A travelling robot's rail is made of two aluminium beams, 220 mm wide, butted end to end. This part joins them from below and keeps their machined tops in line.

Datum: the joint, on the beams' centre line.
- The beams are of 6063-T6. Each beam's floor is 10 mm thick. It has M6 threads 80 mm either side of the centre line, at 30 and 90 mm from the joint, and an 8.02 mm reamed hole on the centre line, 30 mm from the joint.
- The dowels are 8 x 20 mm, to m6, and must stay in this part when a beam comes off.
- Supports stand under the beams from 131 mm on one side of the joint and 149 mm on the other, so 400 mm apart between centres.
- A carriage of 115 kg rolls over the joint. A crash into an end stop can send 8 kN along the rail.
- Oil mist, 50 °C. 40 a year.

Alignment comes first, so the plate needs a flat face and two accurate holes. I laser cut it from 6061-T6, face it flat to 11 mm, and drill and ream it in a jig. Aluminium expands with the beams.

It is 220 x 240 mm, as wide as the beams and 11 mm short of the nearer support. Eight 6.6 mm holes leave the screws free, while the two 8 mm holes, reamed to H7, take the dowels and set where the beams' ends lie. An m6 dowel sits in H7 with anything from 0.015 mm of grip to 0.009 mm of play, so retaining compound must keep it in. With one dowel each, the beams can still turn a little: before the screws are tightened, they must be lined up with a straightedge along the shoulders milled in their tops.

If the whole carriage stood on the joint, the moment would be 1130 N x 0.4 m / 4 = 113 N m. The plate alone would see 113,000 / (220 x 11² / 6) = 25 MPa, which is low for this alloy. The dowels stand 9 mm into the beams' floors. Should one take the full 8 kN, it would press there with 8000 / (8 x 9) = 111 MPa, still below the 170 MPa at which 6063-T6 yields. The corners are rounded to 6 mm.

The model, in build123d:

```python
"""Splice plate."""

import math
from typing import NamedTuple
from build123d import *

PITCH = {3: 0.5, 4: 0.7, 5: 0.8, 6: 1, 8: 1.25, 10: 1.5}
CLEAR = {3: 3.4, 4: 4.5, 5: 5.5, 6: 6.6, 8: 9, 10: 11}
LEAD_IN = 0.5


class Holes(NamedTuple):
    """Like holes, each at a place whose z points out of the metal. kind: drill, tap, ream, mill, or seat (H7, with a lead-in)."""
    what: str
    kind: str
    spots: list
    d: float
    depth: float
    through: bool = False
    head: tuple = ()  # counterbore: across, deep
    cored: float = 0  # what is open already
    pitch: float = 0  # of a fine or pipe thread


def for_screws(what, spots, m, depth, head=()):
    return Holes(what, "drill", spots, CLEAR[m], depth, True, head)


def grid(at, xs, ys):
    return [at * Pos(x, y, 0) for x in xs for y in ys]


def both(size):
    return (-size, size)


def revolved(points):
    """The solid that the half section (radius, z) makes about z."""
    return Solid.revolve(Face(Wire.make_polygon([(r, 0, z) for r, z in points])), 360, Axis.Z)


def hole_tool(h):
    r, floor = h.d / 2, -h.depth - 0.5 * h.through
    top = [(0, 0.5), (r, 0.5)]
    if h.head:
        top = [(0, 0.5), (h.head[0] / 2, 0.5), (h.head[0] / 2, -h.head[1]), (r, -h.head[1])]
    if h.kind == "seat":
        top = [(0, 0.5), (r + LEAD_IN, 0.5), (r + LEAD_IN, 0), (r, -LEAD_IN)]
    if h.kind == "tap" and not h.through:  # the tap drill goes three pitches deeper
        p = h.pitch or PITCH[h.d]
        return revolved([*top, (r, floor), (r - p / 2, floor), (r - p / 2, floor - 3 * p), (0, floor - 3 * p)])
    return revolved([*top, (r, floor), (0, floor)])


def cut(table):
    for h in table.values():
        tool = hole_tool(h)
        add([at * tool for at in h.spots], mode=Mode.SUBTRACT)


def normal_between(a, b):
    """Which way the side of a hull looks that runs from disc a to disc b."""
    return math.atan2(b[1] - a[1], b[0] - a[0]) - math.acos((a[2] - b[2]) / math.dist(a[:2], b[:2]))


def hull(discs, grow=0):
    """The outline stretched round discs (x, y, radius), listed anticlockwise."""
    discs = [(x, y, r + grow) for x, y, r in discs]
    after = discs[1:] + discs[:1]
    turns = list(map(normal_between, discs, after))

    def on(disc, turn):
        return disc[0] + disc[2] * math.cos(turn), disc[1] + disc[2] * math.sin(turn), 0

    edges = []
    for disc, then, a, b in zip(discs, after, turns[-1:] + turns, turns):
        edges += [Edge.make_three_point_arc(on(disc, a), on(disc, a + (b - a) % math.tau / 2), on(disc, b)), Edge.make_line(on(disc, b), on(then, b))]
    return Face(Wire(edges))


def oblong(xs, ys, r):
    """The discs of a rectangle with round corners."""
    return [(xs[1] - r, ys[0] + r, r), (xs[1] - r, ys[1] - r, r), (xs[0] + r, ys[1] - r, r), (xs[0] + r, ys[0] + r, r)]


class Sheet(NamedTuple):
    """A laser-cut piece: its flat face on z = 0, the flanges that fold up from it, and the holes that are drilled afterwards."""
    t: float
    face: Face
    flanges: tuple = ()
    r: float = 0
    holes: dict = {}


def outline(*points, r=0):
    with BuildSketch() as sketch:
        Polygon(*points, align=None)
        if r:
            fillet(sketch.vertices(), r)
    face = sketch.sketch.face()
    return face if face.normal_at().Z > 0 else -face


def panel(xs, ys):
    return outline((xs[0], ys[0]), (xs[1], ys[0]), (xs[1], ys[1]), (xs[0], ys[1]))


def edge_frame(f):
    return Plane((*f.start, 0), x_dir=(f.end[0] - f.start[0], f.end[1] - f.start[1], 0), z_dir=(0, 0, 1)).location


def flange_frame(sheet, f):
    centre = sheet.t + sheet.r
    return edge_frame(f) * Pos(0, 0, centre) * Rot(f.angle, 0, 0) * Pos(0, 0, -centre)


LOCATING_D = 8
BEAM_HALF = 110
SPLICE_T = 11
SPLICE_HALF = 120
SPLICE_SCREWS = (both(80), (30, 90))
SPLICE_DOWEL_Y = 30


def splice_plate():
    """It is dowelled under the beams' joint, and holds their seats in line."""
    top = Pos(0, 0, SPLICE_T)
    return Sheet(SPLICE_T, hull(oblong(both(BEAM_HALF), both(SPLICE_HALF), 6)),
                 holes={"screws": for_screws("screws to the beams", grid(top, SPLICE_SCREWS[0], [end for y in SPLICE_SCREWS[1] for end in both(y)]), 6, SPLICE_T),
                        "dowels": Holes("dowels", "ream", grid(top, [0], both(SPLICE_DOWEL_Y)), LOCATING_D, SPLICE_T, True)})


sheet = splice_plate()

with BuildPart() as part:
    extrude(sheet.face, sheet.t, dir=(0, 0, 1))
    for f in sheet.flanges:
        cross_section = Plane.XZ * panel((0, math.dist(f.start, f.end)), (0, sheet.t))
        add(edge_frame(f) * Solid.revolve(cross_section, f.angle, Axis((0, 0, sheet.t + sheet.r), (1, 0, 0))))
        add(flange_frame(sheet, f) * Solid.extrude(f.face, (0, 0, sheet.t)))
    cut(sheet.holes)

result = part.part
```
